Needed: 1.5 million sheets a year for the outer ring of a servo motor's stator. The ring closes the magnetic path round twelve teeth that already carry their coils. Distances are from the shaft's axis.

- Teeth: every 30°, 6 wide, with flat ends at 39.9. The ring slides over them along the axis, warmed, and is then bonded.
- Coil bobbins: flat backs at 38.8, 19.6 wide, centred on each tooth. The ring must keep them from moving outward.
- Housing: bore 90, in which the stack is bonded.
- A pin of 3 mm diameter points inward from the housing, 4.5° beside one tooth's centreline, with its tip at 43.6. It sets the stack's angle.
- Neighbouring teeth peak a third of a period apart, so each section of the ring carries up to 1/√3, or 0.58, of one tooth's peak flux, at up to 300 Hz.

The bobbins' backs are flat, so the ring's inside is twelve flats at 38.9 rather than a circle. Each flat holds its bobbin with 0.1 to spare.

A notch in each flat takes the tooth's end, with 0.05 on each flank for sliding and only 0.02 at the floor, since a gap there costs flux. The rim is 89.96 across, which leaves room for a thin bond.

The pin's notch is 3.1 wide, with its floor 0.2 inside the pin's tip. It is also what lines the sheets up when they are stacked. Below it 3.4 mm of iron remains. At the tooth's own flux density the ring needs 0.58 x 6 = 3.5 mm, so this one spot runs about 3% denser than the teeth. Over a notch 3 mm wide that costs little, and the flux still passes.

The material is M400-50A, 0.5 thick, with a bonding coat. A compound die cuts inside and rim in one stroke, so that notches and rim stay true to each other.

The part in build123d (millimetres):

```python
"""Yoke lamination. The notch in its rim lines up the stack, and slides over the frame's clocking pin."""

import math
from build123d import *

CLOCK_PIN = (3, 6)
CLOCK_PIN_TIP = 43.6
SLOTS = 12
STATOR_D = 90
SHEET = 0.5
FIRST_TOOTH = 4.5  # degrees between the pin and the nearest tooth's centreline; the sheet is drawn with a tooth on +X
TOOTH_W = 6
YOKE_FLAT = 38.9
TOOTH_NOTCH = 1
BOND_GAP, NOTCH_PLAY = 0.02, 0.05  # on round seats; on each flank of the yoke's notches
CLOCK_NOTCH_FLOOR = CLOCK_PIN_TIP - 0.2


def polar(radius, angle):
    return radius * math.cos(math.radians(angle)), radius * math.sin(math.radians(angle))


def swung(place, angle):
    """(x, y) after a turn about Z."""
    return polar(math.hypot(*place), math.degrees(math.atan2(place[1], place[0])) + angle)


def lean(depth, angle):
    """How far a wall of that depth leans at that draft."""
    return depth * math.tan(math.radians(angle))


def round_the_axis(points, count):
    """One sector's points, repeated evenly round Z."""
    return [swung(place, 360 / count * k) for k in range(count) for place in points]


def yoke_outline():
    """The yoke's inside: twelve flats, each with a notch for its tooth."""
    half = [(YOKE_FLAT + TOOTH_NOTCH + BOND_GAP, TOOTH_W / 2 + NOTCH_PLAY), (YOKE_FLAT, TOOTH_W / 2 + NOTCH_PLAY)]
    return round_the_axis([(x, -y) for x, y in half[::-1]] + half + [(YOKE_FLAT, lean(YOKE_FLAT, 180 / SLOTS))], SLOTS)


CLOCK_NOTCH_W, CLOCK_NOTCH_ANGLE = CLOCK_PIN[0] + 2 * NOTCH_PLAY, 180 - FIRST_TOOTH

with BuildPart() as sheet:
    with BuildSketch():
        Circle(STATOR_D / 2 - BOND_GAP)
        Polygon(*yoke_outline(), align=None, mode=Mode.SUBTRACT)
        with PolarLocations(CLOCK_NOTCH_FLOOR, 1, CLOCK_NOTCH_ANGLE):
            Rectangle(CLOCK_PIN[1], CLOCK_NOTCH_W, align=(Align.MIN, Align.CENTER), mode=Mode.SUBTRACT)
    extrude(amount=SHEET)

result = sheet.part
```
